A drone's power distribution sits in a long plastic box that needs a lid.

Origin in the middle of the box's rim, z up:
- Opening 331.4 x 59.6 mm; rim 66 mm wide outside. Walls of the bay stand at x = ±168.5.
- Eight bosses, 7 mm across, at x = ±55 and ±150, y = ±37.5, level with the rim, with 2.7 mm pilot holes for 3.5 mm tapping screws.
- A foam strip, 3 x 3 mm, lies on the rim. It seals at 2 mm and is ruined if crushed.
- The circuit board lies at z = -39.3. At each end, plus and minus terminals stand either side of the centre line, from |x| = 56 to 104, as near to it as 2.5 mm, with tops from z = -26 to -30. A loose lug must not bridge them.
- Beyond |x| = 127, leads cross the centre line.

The supply is 75.6 V and can give 560 A, so the lid must not feed a fire. Rain and hosing reach it. 400 a year.

The lid has to seal, insulate and resist fire in one piece. It is moulded in glass-filled PA6 of V0 grade, which puts itself out. The glass keeps a plate 336 mm long and 2.5 mm thick flat between its screws.

Eight ears carry the screws outside the seal, so their holes can't leak into the box. Under each ear, a ring 2 mm high lands on the boss. However hard the screw is driven, the foam stops at 2 mm.

A lip, 6 mm deep and 1.6 mm thick, drops into the opening with 0.4 mm of play on each side. It centres the lid and stiffens its edge.

Two ribs hang down on the centre line from |x| = 54 to 124, between plus and minus. They are 37 mm deep, so they pass the terminals' tops and end about 4 mm above the board. They stop short of the crossing leads. At 2.2 mm thick with 0.6 degrees of draft, they still fit between the terminals and leave the mould.

The part in FreeCAD (millimetres):

```python
"""Power lid. Its underside is z = 0, which lies 2 mm above the box's rim. Rings under its ears limit the seal's squeeze, and two ribs part the terminals of plus and minus."""

import math
import FreeCAD as App
import Part
from FreeCAD import Vector

SIDES = (1, -1)
DRAFT = 1
DEEP_DRAFT = 0.6
FRAME_Z, FRAME_X = 577, 200
BEAM_H = 60
SIDE_BEAM_W = 30
LIMITER, SHORT_LIMITER = (8, 5, 12, 1), 3  # body and flange
FRAME_TOP = FRAME_Z + BEAM_H / 2
BAY_T = 1.5
BAY_FROM = -316
BAY_TO = 56
BAY_X = FRAME_X - SIDE_BEAM_W
BAY_MID = (BAY_FROM + BAY_TO) / 2
BOX_W, BOX_H, BOX_T, BOX_RIM, BOX_SCREW = 64, 52.5, 2.2, 3.2, (15, 13)
LID_T, LID_LIP, LID_SEAL, LID_SCREWS = 2.5, (1.6, 6), (3, 2), [(x, s * 37.5) for x in (-150, -55, 55, 150) for s in SIDES]  # the seal is free, then squeezed
BARRIER, BOSS, BOSS_PILOT = (54, 124, 2.2, 37), (7, 12), 2.7  # the lid's ribs between plus and minus; bosses for tapping screws
BOX_Z = FRAME_TOP - LID_T - LID_SEAL[1] - BOX_H


def tan(degrees):
    return math.tan(math.radians(degrees))


def panel(half_x, half_y, radius=0, x=0, z=0):
    """A rectangular wire around (x, 0, z), with round corners if it has a radius."""
    corners = ((1, 1), (-1, 1), (-1, -1), (1, -1))
    if not radius:
        points = [Vector(x + i * half_x, j * half_y, z) for i, j in corners]
        return Part.makePolygon(points + points[:1])
    arcs = []
    for n, (i, j) in enumerate(corners):
        centre = Vector(x + i * (half_x - radius), j * (half_y - radius), z)
        circle = Part.Circle(centre, Vector(0, 0, 1), radius)
        arcs.append(Part.ArcOfCircle(circle, n * math.pi / 2, (n + 1) * math.pi / 2))
    edges = []
    for n, arc in enumerate(arcs):
        edges.append(arc.toShape())
        edges.append(Part.LineSegment(arc.EndPoint, arcs[(n + 1) % 4].StartPoint).toShape())
    return Part.Wire(edges)


def tapered(half_x, half_y, depth, taper, radius=0, x=0):
    """A drafted block from z = 0 down."""
    d = depth * tan(taper)
    top = panel(half_x, half_y, radius, x)
    bottom = panel(half_x - d, half_y - d, radius - d if radius else 0, x, -depth)
    return Part.makeLoft([top, bottom], True, True)


def ear(x, y):
    """A tab with a round end about a screw."""
    r = BOSS[0] / 2 + 1
    root = y - math.copysign(BOSS[0], y)
    a, b, c, d = Vector(x - r, root, 0), Vector(x - r, y, 0), Vector(x + r, y, 0), Vector(x + r, root, 0)
    end = Part.Arc(b, Vector(x, y + math.copysign(r, y), 0), c)
    wire = Part.Wire([Part.LineSegment(a, b).toShape(), end.toShape(), Part.LineSegment(c, d).toShape(), Part.LineSegment(d, a).toShape()])
    return Part.Face(wire).extrude(Vector(0, 0, LID_T))


BOX_SCREWS = [(BAY_MID + s * BOX_SCREW[0], FRAME_Z + BOX_SCREW[1]) for s in SIDES]
BOX_HALF = BAY_X - BAY_T
BOX_HOLES = [(y - BAY_MID, z - BOX_Z) for y, z in BOX_SCREWS]


def box_inside(z):
    """Half the length and half the width of the box's room at a height."""
    return BOX_HALF - SHORT_LIMITER - (BOX_HOLES[0][1] - LIMITER[2] / 2 - z) * tan(DEEP_DRAFT), BOX_W / 2 - BOX_T - (BOX_H - z) * tan(DEEP_DRAFT)


(length, width), (lip, depth), (start, end, t, height), half = box_inside(BOX_H - LID_LIP[1]), LID_LIP, BARRIER, BOX_W / 2 - BOX_T + BOX_RIM
ears = [ear(x, y) for x, y in LID_SCREWS]
lid = Part.Face(panel(BOX_HALF - 0.3, half, 2)).extrude(Vector(0, 0, LID_T))
lid = lid.multiFuse(ears).removeSplitter()

rim = tapered(length - 0.3, width - 0.3, depth, DRAFT, 3)
rim = rim.cut(tapered(length - 0.3 - lip, width - 0.3 - lip, depth, -DRAFT, 1.4))
ribs = [tapered((end - start) / 2, t / 2, height, DEEP_DRAFT, x=s * (start + end) / 2) for s in SIDES]
rings = [Part.makeCylinder(BOSS[0] / 2, LID_SEAL[1], Vector(x, y, -LID_SEAL[1])) for x, y in LID_SCREWS]
lid = lid.multiFuse([rim] + ribs + rings)

holes = [Part.makeCylinder((BOSS_PILOT + 1.2) / 2, 2 * LID_T, Vector(x, y, -LID_T)) for x, y in LID_SCREWS]
lid = lid.cut(Part.makeCompound(holes)).removeSplitter()

result = lid
Part.show(result)
```
